- Side wall of the turning turret under a small robot arm. It carries the elbow's servo.
- Datum: the servo's shaft; x rearward, z up. The wall is 3 mm thick, as its neighbours' tabs expect.
- Servo: body 23 x 12.2 mm, middle at x = 5.5, stalls at 0.17 N m. A clamping ring takes M3 screws at x = 5.5, z = ±10.5, which need their thread in this wall.
- Two upright cross plates, 3 mm thick, at x = -12.5 and 42.5: each has 5 mm high tabs at z = -28.5 and -14.5, and an M3 screw at z = -21.5.
- Floor plate: tabs 10 x 3 mm at x = 1 and 29, z = -23.
- A fixed plate passes below, its top at z = -34.
- Leads are tied near x = 37, z = 0.
- 300 a year, indoors.

The wall is laser-cut from 3 mm acrylic, because everything on it is an opening at a set place. Its outline is 64 x 47 mm with 3 mm corners. The lower edge is at z = -33.5, half a millimetre above the fixed plate.

Slots have 0.2 mm play round the tabs, so the tabs carry the load between the plates and the M3 screws only pull them together. The screws pass through 3.2 mm holes.

The clamping ring's screws form their own threads in 2.6 mm holes. The upper one is only 3 mm below the straight top edge, which would leave a 1.7 mm wall beside a thread that spreads the plastic. The edge therefore arches up by 1.5 mm over it, on a 40 mm radius, and the wall becomes 3.2 mm.

The servo's window is 23.3 x 12.5 mm. A 4.5 mm hole takes the lead's tie.

The model, in CadQuery:

```python
"""Turret left side. It lies flat, with its origin on the servo's shaft: x is rearward, y is the brief's z, and the inner face is at z = 0."""

import math

import cadquery as cq

SHEET = 3
PLAY = 0.2                      # a tab in its slot
FREE_D, TAP_D = 3.2, 2.6        # M3 passes through the one and forms its thread in the other
TAP_EDGE = 4.5                  # from the middle of a formed thread to a free edge
NUT_AF = 5.5
BOLT_PITCH = 17.5
TYRE_D = 66
AXLE_Z = TYRE_D / 2
STANDOFF_L = 30
LOWER_TOP = AXLE_Z - (BOLT_PITCH + NUT_AF) / 2
UPPER_Z = LOWER_TOP + STANDOFF_L
DECK_TOP = UPPER_Z + SHEET
SIDES = (-1, 1)
SERVO_L = 23
SERVO_W = 12.2
SERVO_OFFSET = 5.5
HORN_FACE = 12.5
COLLAR_SCREW = 10.5
BASE_X = -87
POST_L = 10
BASE_Z = DECK_TOP + POST_L
SKID = 0.5  # the turret's walls land on the base plate when a bump tips it by 1 degree
FLOOR_Z = BASE_Z + HORN_FACE
SHOULDER = (BASE_X - 15, 101.5)
TURRET_L = 64
TURRET_BOTTOM = BASE_Z + SHEET + SKID
TURRET_TOP = 115
CROWN_R = 40  # the left side's top edge arches over the collar's upper screw
CROSS_X = 27.5
CROSS_SCREW_Z = 80
CROSS_TAB = 5
CROSS_TAB_PITCH = 14
FLOOR_TAB = 10
FLOOR_TAB_X = 14
TIDY_HOLE, TIDY_D = (-65, SHOULDER[1]), 4.5


def holes(body, points, d):
    return body.pushPoints(points).circle(d / 2).cutBlind(SHEET)


def windows(body, points, w, h):
    return body.pushPoints(points).rect(w, h).cutBlind(SHEET)


def port(body, at, w, h, r=1.5):
    opening = cq.Sketch().rect(w, h).vertices().fillet(r)
    return body.pushPoints([at]).placeSketch(opening).cutBlind(SHEET)


def servo_window(body, shaft):
    """The opening for an SG90 whose body lies toward +x from its shaft."""
    return port(body, (shaft[0] + SERVO_OFFSET, shaft[1]), SERVO_L + 0.3, SERVO_W + 0.3, 0.9)


def servo_seat(body, shaft):
    body = servo_window(body, shaft)
    return holes(body, [(shaft[0] + SERVO_OFFSET, shaft[1] + side * COLLAR_SCREW) for side in SIDES], TAP_D)


SIDE_VIEW = cq.Plane(origin=(-SHOULDER[0], -SHOULDER[1], 0))  # the wall is drawn in the car's x and z; this brings the servo's shaft, at SHOULDER, to the origin


def turret_side_openings(body):
    """What both sides share, drawn in the car's x and z."""
    body = servo_seat(body, SHOULDER)
    body = holes(body, [TIDY_HOLE], TIDY_D)
    for end in SIDES:
        x = BASE_X + end * CROSS_X
        body = holes(body, [(x, CROSS_SCREW_Z)], FREE_D)
        body = windows(body, [(x, CROSS_SCREW_Z + k * CROSS_TAB_PITCH / 2) for k in SIDES], SHEET + PLAY, CROSS_TAB + PLAY)
        body = windows(body, [(BASE_X + end * FLOOR_TAB_X, FLOOR_Z + SHEET / 2)], FLOOR_TAB + PLAY, SHEET + PLAY)
    return body


wall = (
    cq.Workplane(SIDE_VIEW)
    .moveTo(BASE_X, (TURRET_TOP + TURRET_BOTTOM) / 2)
    .rect(TURRET_L, TURRET_TOP - TURRET_BOTTOM)
    .extrude(SHEET)
    .edges("|Z")
    .fillet(3)
)

x, crown = SHOULDER[0] + SERVO_OFFSET, SHOULDER[1] + COLLAR_SCREW + TAP_EDGE
half_chord = CROWN_R * math.cos(math.radians(70))
chord_y = crown - CROWN_R + CROWN_R * math.sin(math.radians(70))
arch = (
    cq.Workplane(SIDE_VIEW)
    .moveTo(x + half_chord, chord_y)
    .threePointArc((x, crown), (x - half_chord, chord_y))
    .close()
    .extrude(SHEET)
)

result = turret_side_openings(wall.union(arch))
```
